One gear, used in two places in a film stretcher: on the motor's shaft, where it drives an 80-tooth wheel at 100 mm centres, and on a roller's shaft, where a 25-tooth gear drives it at 45 mm centres. The mating gears have module 2, a 20° pressure angle, and are 16 and 18 mm wide.

Both shafts are alike: 15 mm across, with a parallel key 5 mm wide and 14 mm long that stands 2 mm out. From its shoulder the shaft is 15.5 mm long; then an M6 screw and a washer clamp the gear.

The roller takes 6.2 N m at about 210 rpm, for hours. The motor can give 10 N m at its peak. Grease only, under a lid. The gears should last as long as the machine. We use 600 a year.

Both centre distances give 20 teeth: 2 × (80 + 20) / 2 = 100 mm and 2 × (25 + 20) / 2 = 45 mm. The gear is 16 mm wide, half a millimetre longer than the shaft, so the washer clamps the gear and not the shaft.

On the roller, 6.2 N m at 20 mm put 310 N on a tooth. Bending is low, about 30 MPa. The flanks decide: against the 25-tooth gear they see about 440 MPa, and soft C45 starts to pit at around 380. So the blank is turned and hobbed from C45, and its teeth are induction hardened to 50 HRC.

Hardening moves the bore a little, so it is ground afterwards, to 15.02 mm. The keyway is broached to 9.8 mm from the axis. Its corners lie 10.1 mm out, and that leaves 7.4 mm of steel under the tooth roots.

The part in build123d (millimetres):

```python
"""Pinion."""

from math import acos, cos, degrees, radians, sin, tan
from build123d import *

SUB = Mode.SUBTRACT
MODULE = 2
PINION_TEETH = 20
GEAR_W = 16
BACKLASH = 0.2
JOURNAL_D = 15
GEAR_KEY = (5, 14)


def polar(r, angle, at=(0, 0)):
    return at[0] + r * cos(radians(angle)), at[1] + r * sin(radians(angle))


def polygon(points):
    """A face through corners (x, y) or (x, y, radius)."""
    if sum(a[0] * b[1] - a[1] * b[0] for a, b in zip(points, [*points[1:], points[0]])) < 0:
        points = points[::-1]
    face = Face(Wire.make_polygon([p[:2] for p in points]))
    for x, y, r in (p for p in points if len(p) == 3):
        face = face.fillet_2d(r, [face.vertices().sort_by_distance((x, y, 0))[0]])
    return face


def contour(points, mode=Mode.ADD):
    add(polygon(points), mode=mode)


def panel(x0, x1, y0, y1, r=0, mode=Mode.ADD):
    contour([(x, y, r) if r else (x, y) for x, y in ((x0, y0), (x1, y0), (x1, y1), (x0, y1))], mode)


def gear_outline(teeth):
    """Involute teeth of 20 degrees, one of them on the x axis."""
    pitch_r = MODULE * teeth / 2
    base, root, tip = pitch_r * cos(radians(20)), pitch_r - 1.25 * MODULE, pitch_r + MODULE
    def involute(r):
        pressure = acos(min(base / r, 1))
        return degrees(tan(pressure) - pressure)
    half = 90 / teeth - degrees(BACKLASH / 2 / pitch_r) + involute(pitch_r)
    radii = [max(base, root) + (tip - max(base, root)) * k / 4 for k in range(5)]
    edges = []
    for angle in (360 * k / teeth for k in range(teeth)):
        rise, fall = ([polar(r, angle + s * (half - involute(r))) for r in radii] for s in (-1, 1))
        foot = half - involute(root)
        edges += [Edge.make_spline([Vector(p) for p in rise]), Edge.make_three_point_arc(rise[-1], polar(tip, angle), fall[-1]),
                  Edge.make_spline([Vector(p) for p in fall[::-1]]),
                  Edge.make_three_point_arc(polar(root, angle + foot), polar(root, angle + 180 / teeth), polar(root, angle + 360 / teeth - foot))]
        if base > root:
            edges += [Edge.make_line(polar(root, angle - foot), rise[0]), Edge.make_line(fall[0], polar(root, angle + foot))]
    return Face(Wire(edges))


GEAR_BORE, GEAR_KEYWAY = JOURNAL_D + 0.02, JOURNAL_D / 2 + 2.3
teeth = PINION_TEETH

with BuildPart() as p:
    with BuildSketch():
        add(gear_outline(teeth))
        Circle(GEAR_BORE / 2, mode=SUB)
        panel(0, GEAR_KEYWAY, -GEAR_KEY[0] / 2, GEAR_KEY[0] / 2, mode=SUB)
    extrude(amount=GEAR_W)

result = p.part
```
